One half of a vibrating tool head's housing, this part keeps cooling air in and coolant mist out (25 a year). Forward from the head's flange face and up from the tool axis, it surrounds a Ø40 nose, 5 mm long and fitted with an O-ring, behind that face, in front of a Ø48 collar; moving parts within Ø44 and no more than 17 above or below the axis, narrowing to Ø34 at 53 and from 44 on no higher or lower than the blade; an upright Ø15 stack at 34, up to 55.6, whose solder tags stand out behind, to 11.5 from its middle; and a blade 11.5 wide, from −9 to 6, that leaves in front; of the vibrating body it may touch only the flange, whose left side, looking forward, 19.5 from the middle and covered by this half, has two M3 threads at (3, ±5.5). The other half meets it on the upright middle plane with M1.6 × 8 screws at (33, 63.3), (3, ±21) and (53.3, ±16.7), a Ø2.3 hole at (56.8, −13.8) and a slot at (39.5, 63.3); a 4 mm hose and 1 mm wires need holding at 23.6, about 26 high.

A hollow shape with a branch, a shelf and bosses would need a costly mould, so for 25 a year I print it in PA12 and paint it.

The walls are 1.8 mm, and 1.6 at the branch's flats. The barrel narrows from Ø50 at the collar to Ø38.4 in front. Its window clears the blade by 1 mm at the sides and top and 1.5 below, and the air blows out there.

A pad lies against the flange's side and takes two countersunk M3 screws. Their cones leave no play, so a hand on the branch can't turn the cover against the stack.

M1.6 threads don't last in nylon, so five brass inserts, 3 mm long, are set in by heat. Two Ø2 pegs line up the halves: one in the round hole, the other in the slot, which allows for scatter in printed length. A 3 mm shelf closes round hose and wires and keeps them off the moving parts.

The part in build123d (millimetres):

```python
"""Far cover: the left half, looking forward.

x runs forward, with the flange face at x = 79; y runs to the left from the middle plane, and z up from the tool axis.
"""

import functools
import math
from build123d import *

EDGE = 0.5  # radius on the branch's top edge; the lip's bore runs as far past the flange face
NOSE_END = 79
FLANGE_W = 39
FLANGE_H = 34
BARREL_D, BARREL_X, SNOUT_D, SNOUT_X, DOME = 50, 74.2, 38.4, 137, 3.2
BRANCH_X, BRANCH_D, BRANCH_FLATS, BRANCH_TOP, BRANCH_BLEND = 112, 28.5, 20, 66.5, 6
BRANCH_RUNOUT_R, BRANCH_RUNOUT_Z = 7, 34.5
WINDOW_W, WINDOW_TOP, WINDOW_BOTTOM, WINDOW_R = 13.5, 7, -10.5, 0.8
COVER_EDGE_R = 0.8
LUG_X, LUG_Z, SNOUT_SCREW_X, SNOUT_SCREW_Z, CAP_SCREW_Z = 82, 21, 132.3, 16.7, 63.3
COVER_SCREWS = [(BRANCH_X, CAP_SCREW_Z), (LUG_X, LUG_Z), (LUG_X, -LUG_Z), (SNOUT_SCREW_X, SNOUT_SCREW_Z), (SNOUT_SCREW_X, -SNOUT_SCREW_Z)]
COVER_M, COVER_SCREW_L, COVER_GRIP = 1.6, 8, 4.5
LUG_D, LUG_W, SCALLOP_D, SCALLOP_Z = 5.4, 21, 11, -24.2  # under the barrel, round the lower rear screw
WALL, FLAT_WALL, ROOM_TOP = 1.8, 1.6, 60
LIP_BORE, LIP_END, BULKHEAD_X, BOSS_D = 40.4, 78.8, 133.2, 5.6
PAD_PLAY, PAD_END = 0.15, 89  # pads beside the flange's flats
ANCHORS, ANCHOR_PAD_H, ANCHOR_PAD_END = [(82, -5.5), (82, 5.5)], 19, 86  # two countersunk screws fix the far cover to the flange without play
ANCHOR_M = 3
ANCHOR_L = 8
ANCHOR_HEAD_D = 6.72
ANCHOR_Y = 23.2
BUSH_D, BUSH_L = 2.6, 3  # heat-set inserts
PEGS, PEG_D, PEG_L = [(135.8, -13.8), (118.5, CAP_SCREW_Z)], 2, 2  # the first lines up the window's halves
HOSE_D = 4
HOSE_X = 102.6
SHELF_Z, SHELF_T, SHELF_FRONT, SHELF_SLOT_L, SHELF_SLOT_W = 24.6, 3, 106, 11.4, 1.1  # in the covers: it holds hose and leads off the resonator
CLEAR = {1.6: 1.9, 3: 3.4, 4: 4.5, 8: 9}
UP = (Align.CENTER, Align.CENTER, Align.MIN)


def across(x, z=0):
    """The plane across the barrel at x; its own axes are y and z, and it faces the work."""
    return Plane.YZ.offset(x).shift_origin((x, 0, z))


def barrel_r(x):
    """The barrel narrows along an arc that starts level at the collar."""
    drop, length = (BARREL_D - SNOUT_D) / 2, SNOUT_X - BARREL_X
    arc = (drop**2 + length**2) / (2 * drop)
    return BARREL_D / 2 - arc + math.sqrt(arc**2 - (x - BARREL_X) ** 2)


@functools.cache
def cover_shell():
    """Both covers as one hollow body, before it is parted."""
    with BuildPart() as shell:
        with BuildSketch() as side:
            with BuildLine():
                Polyline((SNOUT_X + DOME, 0), (BARREL_X, 0), (BARREL_X, BARREL_D / 2))
                TangentArc((BARREL_X, BARREL_D / 2), (SNOUT_X, SNOUT_D / 2), tangent=(1, 0))
                TangentArc((SNOUT_X + DOME, 0), (SNOUT_X, SNOUT_D / 2), tangent=(0, 1))
            make_face()
            fillet(side.vertices().filter_by(lambda v: v.Y > 1), COVER_EDGE_R)
        revolve(axis=Axis.X)
        with Locations((BRANCH_X, 0, 0)):
            Cylinder(BRANCH_D / 2, BRANCH_TOP, align=UP)
        fillet(shell.edges().filter_by(GeomType.BSPLINE), BRANCH_BLEND)
        with BuildSketch(Plane.YZ.offset(BRANCH_X)):  # the branch's flats
            with Locations((BRANCH_FLATS / 2, BRANCH_RUNOUT_Z - BRANCH_RUNOUT_R)):
                RectangleRounded(BRANCH_D, BRANCH_TOP, BRANCH_RUNOUT_R, align=Align.MIN)
            mirror(about=Plane.YZ)
        extrude(amount=BRANCH_D, both=True, mode=Mode.SUBTRACT)
        fillet(shell.faces().sort_by(Axis.Z)[-1].edges(), EDGE)
        for way in (1, -1):  # a scallop each side of the lug
            with BuildSketch(Plane.XZ.offset(way * LUG_W / 2)):
                with Locations((LUG_X, SCALLOP_Z)):
                    Circle(SCALLOP_D / 2)
            extrude(amount=way * BARREL_D, mode=Mode.SUBTRACT)
        with BuildSketch(Plane.XZ):
            with Locations((LUG_X, -LUG_Z)):
                Circle(LUG_D / 2)
        extrude(amount=LUG_W / 2, both=True)
        with BuildPart(mode=Mode.SUBTRACT):  # the room inside
            with BuildSketch():
                with BuildLine():
                    wall = [(x, barrel_r(x) - WALL) for x in (LIP_END, BRANCH_X, BULKHEAD_X)]
                    Polyline(wall[0], (LIP_END, LIP_BORE / 2), (BARREL_X, LIP_BORE / 2), (BARREL_X, 0), (BULKHEAD_X, 0), wall[-1])
                    ThreePointArc(*wall)
                make_face()
            revolve(axis=Axis.X)
            with BuildSketch():
                with Locations((BRANCH_X, 0)):
                    Circle(BRANCH_D / 2 - WALL)
                    Rectangle(BRANCH_D, BRANCH_FLATS - 2 * FLAT_WALL, mode=Mode.INTERSECT)
            extrude(amount=ROOM_TOP)
            with BuildSketch(across(LIP_END)):  # pads beside the flange's flats carry the rear screws
                Rectangle(BARREL_D, BARREL_D)
                Rectangle(BARREL_D, FLANGE_H + 2 * PAD_PLAY, mode=Mode.SUBTRACT)
            extrude(amount=PAD_END - LIP_END, mode=Mode.SUBTRACT)
            with BuildSketch(across(LIP_END)):
                Circle(LIP_BORE / 2)
            extrude(amount=NOSE_END + EDGE - LIP_END)
            with BuildSketch(Plane.XZ):  # bosses for the front screws
                with Locations(*COVER_SCREWS[-2:]):
                    Circle(BOSS_D / 2)
            extrude(amount=BARREL_D, both=True, mode=Mode.SUBTRACT)
            with BuildSketch(Plane.XY.offset(SHELF_Z)):  # the shelf, which closes round hose and leads
                with Locations((SHELF_FRONT, 0)):
                    Rectangle(BRANCH_D / 3, BRANCH_D, align=(Align.MAX, Align.CENTER))
                with Locations((HOSE_X, 0)):
                    Circle(HOSE_D / 2, mode=Mode.SUBTRACT)
                    SlotOverall(SHELF_SLOT_L, SHELF_SLOT_W, rotation=90, mode=Mode.SUBTRACT)
            extrude(amount=SHELF_T, mode=Mode.SUBTRACT)
        with BuildSketch(across(BULKHEAD_X)):
            with Locations((0, (WINDOW_TOP + WINDOW_BOTTOM) / 2)):
                RectangleRounded(WINDOW_W, WINDOW_TOP - WINDOW_BOTTOM, WINDOW_R)
        extrude(amount=SNOUT_X + DOME - BULKHEAD_X, mode=Mode.SUBTRACT)
    return shell.part


with BuildPart() as cover:
    add(cover_shell())
    split(bisect_by=Plane.XZ, keep=Keep.BOTTOM)
    for d, depth in ((BUSH_D, BUSH_L), (CLEAR[COVER_M], COVER_SCREW_L - COVER_GRIP + 1)):
        with BuildSketch(Plane.XZ):
            with Locations(*COVER_SCREWS):
                Circle(d / 2)
        extrude(amount=-depth, mode=Mode.SUBTRACT)
    with BuildSketch(Plane.XZ):
        with Locations(*PEGS):
            Circle(PEG_D / 2)
    extrude(amount=PEG_L)
    chamfer(cover.edges().group_by(Axis.Y)[0], 0.3)
    with BuildSketch(across(LIP_END)):  # the pad that is screwed to the flange's side
        Circle(BARREL_D / 2 - WALL / 2)
        with Locations((FLANGE_W / 2, 0)):
            Rectangle(BARREL_D, ANCHOR_PAD_H, align=(Align.MIN, Align.CENTER), mode=Mode.INTERSECT)
    extrude(amount=ANCHOR_PAD_END - LIP_END)
    with BuildSketch(across(LIP_END)):
        Circle(LIP_BORE / 2)
    extrude(amount=NOSE_END + EDGE - LIP_END, mode=Mode.SUBTRACT)
    with Locations(*[Pos(x, ANCHOR_Y, z) * Rot(-90, 0, 0) for x, z in ANCHORS]):
        CounterSinkHole(CLEAR[ANCHOR_M] / 2, ANCHOR_HEAD_D / 2, ANCHOR_L, 90)
        Cylinder(ANCHOR_HEAD_D / 2 + PAD_PLAY, 2 * WALL, align=UP, mode=Mode.SUBTRACT)

result = cover.part
```
